This cover shields the underside of a spraying drone's hub from spray and jets. Datum: hub centre, underside of the floor plate; arms every 60° from +x.

- The plate's twelve sides lie 181 mm out at the arms, 178 mm between.
- Fixing: M4 standoffs, 15 mm long, at (±45, ±26) and at radius 145 on each arm line.
- Four leg sockets slant out through it, filling x 135 to 172 and 25 mm of width at y ±62. Their screws at x 140, y ±43 and ±81 need a key.
- Power sockets, 36 × 18 mm, at (0, 112) and (0, 140) end 20 mm down; their plugs must reach them.
- A 15 mm plug at (-91, 52).
- Key access to twelve M4 screws, 23.5 mm anticlockwise of each arm line at radii 110 and 172.
- It carries an M6 hose manifold at the centre and two M4 aerials at (125, -92) and (135, -31).
- 200 a year.

The standoffs fix the floor's inside at 15 mm down. With a 1.9 mm wall its outside is at 16.9 mm, so the power sockets stand 3 mm proud and their plugs seat fully.

A shallow tray of this size, 200 times a year, is a vacuum-forming job, in ASA for sun and spray. The side walls lean 20°, which frees the part from its raised tool, and the lower edge is rounded at 6 mm. The rim is 179 and 176 mm out, just inside the plate's edge, and stops 0.3 mm short of the plate so that the standoffs alone locate it.

The leg openings are 50 × 44 mm and run out through the side wall, so the shell can be raised past the slanted sockets. They also uncover the two outer flange screws. Power plugs get 1 mm all round, the round plug a 20 mm hole, and each pinch screw a 6 mm hole for its key.

The model, in CadQuery:

```python
"""Lower shell, as it hangs on the drone: z = 0 is the ground, and the floor plate's underside is at LOWER_Z, 463.72 mm up."""

from math import cos, radians, sin
import cadquery as cq

ARM_Z = 490  # arm axes over the ground
ARM_ANGLES = range(0, 360, 60)
CLEAR = {3: 3.4, 4: 4.5, 5: 5.5, 6: 6.6}  # clearance holes
PLATE_T = 2.28
HUB_GAP = 48  # between the plates
LOWER_Z = ARM_Z - HUB_GAP / 2 - PLATE_T
SEAT_RS = (110, 172)
SEAT_BOLT_Y = 23.5
MAINS = ((0, 112), (0, 140))
MAIN_SIZE = (36, 18)
LEAD_WAYS = ((-91, 52), (91, -52))
SHELL_DROP = 15
BOARD_HOLES = [(x, y) for x in (-45, 45) for y in (-26, 26)]
SHELL_T = 1.9
CANOPY_CORNER = 40
SHELL_ARM, SHELL_SIDE, SHELL_DRAFT, SHELL_EDGE, SHELL_RIM = 179, 176, 20, 6, LOWER_Z - 0.3  # lower shell
SHELL_Z = LOWER_Z - SHELL_DROP - SHELL_T
NOTCH_X, NOTCH_L, NOTCH_W, NOTCH_CORNER = 132, 50, 44, 8  # round the leg sockets
AERIALS = ((125, -92), (135, -31))
SHELL_POST_R, KEY_WAY_D, LOOM_WINDOW_D = 145, 6, 20  # standoffs that steady the shell's rim; holes for the pinch screws' key and for the round plug
LEG_Y = 62


def polar(r, angle, offset=0):
    a = radians(angle)
    return r * cos(a) - offset * sin(a), r * sin(a) + offset * cos(a)


def twelve_sides(to_arm, to_side, corner):
    half = (to_side - to_arm * cos(radians(30))) / sin(radians(30))  # half the side that faces an arm
    points = [polar(to_arm, a, y) for a in ARM_ANGLES for y in (-half, half)]
    return cq.Sketch().polygon([*points, points[0]]).vertices().fillet(corner)


SEAT_BOLTS = [polar(r, a, y) for a in ARM_ANGLES for r in SEAT_RS for y in (-SEAT_BOLT_Y, SEAT_BOLT_Y)]
SHELL_POSTS = [polar(SHELL_POST_R, a) for a in ARM_ANGLES]
CORNERS = [(1, 1), (-1, 1), (-1, -1), (1, -1)]  # the four legs


def shell_body(inset=0):
    across = inset / cos(radians(SHELL_DRAFT))
    return (
        cq.Workplane("XY", origin=(0, 0, SHELL_RIM))
        .placeSketch(twelve_sides(SHELL_ARM - across, SHELL_SIDE - across, CANOPY_CORNER - across))
        .extrude(SHELL_Z + inset - SHELL_RIM, taper=SHELL_DRAFT)
        .faces("<Z")
        .edges()
        .fillet(SHELL_EDGE - inset)
    )


SHELL_HOLES = ([(*at, CLEAR[4]) for at in (*BOARD_HOLES, *SHELL_POSTS, *AERIALS)] + [(*at, KEY_WAY_D) for at in SEAT_BOLTS[1::2]]
               + [(0, 0, CLEAR[6]), (*LEAD_WAYS[0], LOOM_WINDOW_D)])

floor = cq.Workplane("XY", origin=(0, 0, SHELL_Z))
depth = LOWER_Z - SHELL_Z

notches = (
    floor.pushPoints([(sx * (NOTCH_X + NOTCH_L / 2), sy * LEG_Y) for sx, sy in CORNERS])
    .rect(NOTCH_L, NOTCH_W)
    .extrude(depth)
    .edges("|Z")
    .fillet(NOTCH_CORNER)
)

mains = (
    cq.Workplane("XY", origin=(0, 0, SHELL_Z))
    .pushPoints(MAINS)
    .slot2D(MAIN_SIZE[0] + 2, MAIN_SIZE[1] + 2)
    .extrude(depth)
)

holes = cq.Workplane("XY", origin=(0, 0, SHELL_Z))
for x, y, d in SHELL_HOLES:
    holes = holes.moveTo(x, y).circle(d / 2)
holes = holes.extrude(depth)

shell = shell_body().cut(shell_body(SHELL_T)).cut(notches).cut(mains).cut(holes)

result = shell
```
